Two plate shuttles in a filter press slide front to back on rails, two rails to a shuttle. Design the rail. Datum: centreline, front end, deck surface.

- Acetal sliders, 36 mm long, run with their soles 3.5 mm above the deck. Each has a foot 14.6 wide and 4.7 high, then a neck 8.4 wide. Above 7.9 mm from the sole it widens to 20 mm.
- The rail must guide the sliders sideways and keep them from lifting when a plate is pulled out.
- Over the 210 mm travel, the sliders cover the length from 34 to 330 mm.
- The 4 mm deck has M3 threads at 22, 172 and 322 mm. Under the rail, near the press, it rests only on a rib, from 291 to 301 mm, and on the rear rim, from 333 mm on. When the press pushes, the sliders are centred at 266 and 308 mm.
- A moving strap passes 11 mm to one side of the centreline; 348 mm of length is free.

The press pushes 2,590 N down through four sliders, 648 N each. Water and ethanol can drip in. The yearly quantity is 160.

One constant section can carry, guide and hold down the sliders, so the rail is a lipped channel. I saw it to 345 mm from extruded 6063-T6, countersink it and anodise it.

The slider's foot runs on a 3.5 mm floor that lies flat on the deck. The 648 N presses on the floor: over 14.6 x 36 mm that is 1.2 MPa. It also bends the rail, because the front slider is centred 30 mm ahead of the rib's middle. Without any help from the deck, the moment is at most 648 x 30 = 19,400 N mm. The section modulus is 217 mm³, so the stress is 90 MPa, about half the 170 MPa proof stress of 6063-T6.

The inside is 15 mm wide and 5 mm high, which gives the foot 0.2 mm on each side and 0.3 mm under the lips. The lips are 2.5 mm thick and leave a 9 mm slot for the 8.4 mm neck. They end 11 mm above the deck, 0.4 mm below the slider's wide top.

At 20 mm overall width, the rail clears the passing strap by 1 mm.

Three M3 screws hold it. Their heads are sunk into the floor, because the sliders pass over two of them.

The part in OpenSCAD (millimetres):

```openscad
// Rail.

$fn = 96;

CLEAR = 3.4;    // clearance hole of an M3 screw
RAIL_L = 345;
RAIL_FLOOR = 3.5;
RAIL_SCREWS = [22, 172, 322];
eps = 0.01;

function symmetric(half) =
    concat(half, [for (i = [len(half) - 1 : -1 : 0]) [-half[i][0], half[i][1]]]);

RAIL_SECTION = symmetric([
    [10, 0], [10, 10], [9, 11], [4.5, 11], [4.5, 8.5], [7.5, 8.5], [7.5, RAIL_FLOOR]
]);

// Screw hole going down from z = 0, with a 90 degree countersink.
module countersink(m, depth) {
    translate([0, 0, -depth - eps])
        cylinder(d = CLEAR, h = depth + 2 * eps);
    translate([0, 0, -0.62 * m])
        cylinder(r1 = m / 2, r2 = 1.12 * m + eps, h = 0.62 * m + eps);
}

difference() {
    translate([0, RAIL_L, 0])
        rotate([90, 0, 0])
            linear_extrude(height = RAIL_L)
                polygon(RAIL_SECTION);

    for (y = RAIL_SCREWS)
        translate([0, y, RAIL_FLOOR])
            countersink(3, RAIL_FLOOR);
}
```
